Design the small gear shaft in the last stage of a robot's wrist. It takes torque from a bevel wheel and drives a 68-tooth spur wheel, module 0.8, 20° pressure angle, on a centre distance of 34 mm.

Distances run along the shaft from the rear bearing's back face. Rear bearing 8 × 19 × 6: from 0 to 6. Front bearing 10 × 19 × 5: from 29 to 34. The spur wheel's teeth: from 35 to 45. The bevel wheel has an 8 mm bore from −12.6 to 0, a keyway for a 2 × 2 × 10 key, and an M4 set screw at −5.5, a quarter turn from the key. The front bearing and its sleeve go on from the rear.

The torque is 1.5 N m rated and 2.25 N m peak, reversing, at up to 285 rpm in grease. Play at the torch must be as small as possible. 400 a year.

The centre distance leaves 17 teeth: 0.8 × (17 + 68) / 2 = 34 mm. A pinion with a 15.2 mm tip is too small to bore and key on a 10 mm shaft, so teeth and shaft are one piece in 42CrMo4.

The pinion turns four times for each turn of the wheel, so its teeth are hardened after hobbing. Hardening moves them slightly. The shaft is then held on its pitch circle while the bearing seats are ground, and the teeth run true without being ground themselves.

The teeth are 11 mm wide, 0.5 over the wheel at each side. They start right after an 11.4 mm shoulder at the front bearing, which keeps the overhang to 8.5 mm. At peak, 331 N on the teeth bends the 10 mm seat to about 30 MPa. The 8 mm nose has the key seat and a 0.5 mm flat for the set screw.

The part in CadQuery (millimetres):

```python
"""Lay pinion, along X. The rear bearing's back face, the brief's zero, is at X = 20."""

import math
import cadquery as cq

BACKLASH = 0.04
SMALL_PRESS = 0.005
SHAFT_FLAT = 0.5
KEY_SIZE, KEY_LENGTH, KEY_SEAT = 2, 10, 1.2  # DIN 6885: depth in the shaft
# bearings
BEARING_6800_BORE, BEARING_6800_WIDTH = 10, 5
BEARING_698_BORE, BEARING_698_WIDTH = 8, 6
J6_MODULE = 0.8
J6_PINION_TEETH = 17
LAY_SLEEVE_X = (20, 54)
LAY_BEARINGS_X = (LAY_SLEEVE_X[0], LAY_SLEEVE_X[1] - BEARING_6800_WIDTH)
LAY_TEETH_X, LAY_NOSE_X, LAY_SHOULDER, BEVEL_SCREW_X, BEVEL_KEY_X = (54.5, 65.5), 8, 11.4, 14.5, 14.2


def involute(module, teeth, backlash, steps=(0, 0.4, 1)):
    """One flank as (radius, angle from the tooth's middle), from the root to the tip."""
    pitch, pressure = module * teeth / 2, math.radians(20)
    base, root = pitch * math.cos(pressure), pitch - 1.25 * module

    def roll(r):
        a = math.acos(min(base / r, 1))
        return math.tan(a) - a

    low = max(base, root)
    radii = [root] * (root < base) + [low + (pitch + module - low) * f for f in steps]
    return [(r, (math.pi * module / 2 - backlash) / (2 * pitch) + roll(pitch) - roll(r)) for r in radii]


def tip_d(module, teeth):
    return module * (teeth + 2)


def gaps(module, teeth, h0, h1, backlash=BACKLASH):
    """What the hob takes out of a blank."""
    flank = involute(module, teeth, backlash * module)
    step = math.tau / teeth

    def at(r, a):
        return (r * math.cos(a), r * math.sin(a))

    ring = (
        cq.Workplane("YZ", origin=(h0, 0, 0))
        .circle((tip_d(module, teeth) + 1) / 2)
        .moveTo(*at(flank[0][0], -flank[0][1]))
    )
    for k in range(teeth):
        a = step * k
        up, down = [at(r, a - t) for r, t in flank], [at(r, a + t) for r, t in flank]
        if len(flank) > 3:
            ring = ring.lineTo(*up[1])
        ring = (
            ring.threePointArc(up[-2], up[-1])
            .threePointArc(at(flank[-1][0], a), down[-1])
            .threePointArc(down[-2], down[-3])
        )
        if len(flank) > 3:
            ring = ring.lineTo(*down[0])
        ring = ring.threePointArc(at(flank[0][0], a + step / 2), at(flank[0][0], a + step - flank[0][1]))
    return ring.close().extrude(h1 - h0)


# (diameter, end) of each step, from the nose
LAY_PINION = [
    (BEARING_698_BORE - 0.01, LAY_BEARINGS_X[0]),
    (BEARING_698_BORE + SMALL_PRESS, LAY_BEARINGS_X[0] + BEARING_698_WIDTH),
    (BEARING_6800_BORE - 0.1, LAY_BEARINGS_X[1]),
    (BEARING_6800_BORE + SMALL_PRESS, LAY_SLEEVE_X[1]),
    (LAY_SHOULDER, LAY_TEETH_X[0]),
    (tip_d(J6_MODULE, J6_PINION_TEETH), LAY_TEETH_X[1]),
]

profile, start = [(LAY_NOSE_X, 0)], LAY_NOSE_X
for d, end in LAY_PINION:
    profile += [(start, d / 2), (end, d / 2)]
    start = end
profile.append((start, 0))

blank = (
    cq.Workplane("XY")
    .polyline(profile)
    .close()
    .revolve(360, (0, 0, 0), (1, 0, 0))
    .faces("<X or >X")
    .edges()
    .chamfer(0.3)
)

screw_flat = (
    cq.Workplane("XZ", origin=(BEVEL_SCREW_X, BEARING_698_BORE / 2 - SHAFT_FLAT, 0))
    .rect(6, 2 * BEARING_698_BORE)
    .extrude(-BEARING_698_BORE)
)

key_seat = (
    cq.Workplane("XY", origin=(BEVEL_KEY_X, 0, BEARING_698_BORE / 2 - KEY_SEAT))
    .slot2D(KEY_LENGTH, KEY_SIZE)
    .extrude(BEARING_698_BORE)
)

result = (
    blank
    .cut(gaps(J6_MODULE, J6_PINION_TEETH, *LAY_TEETH_X))
    .cut(screw_flat)
    .cut(key_seat)
)
```
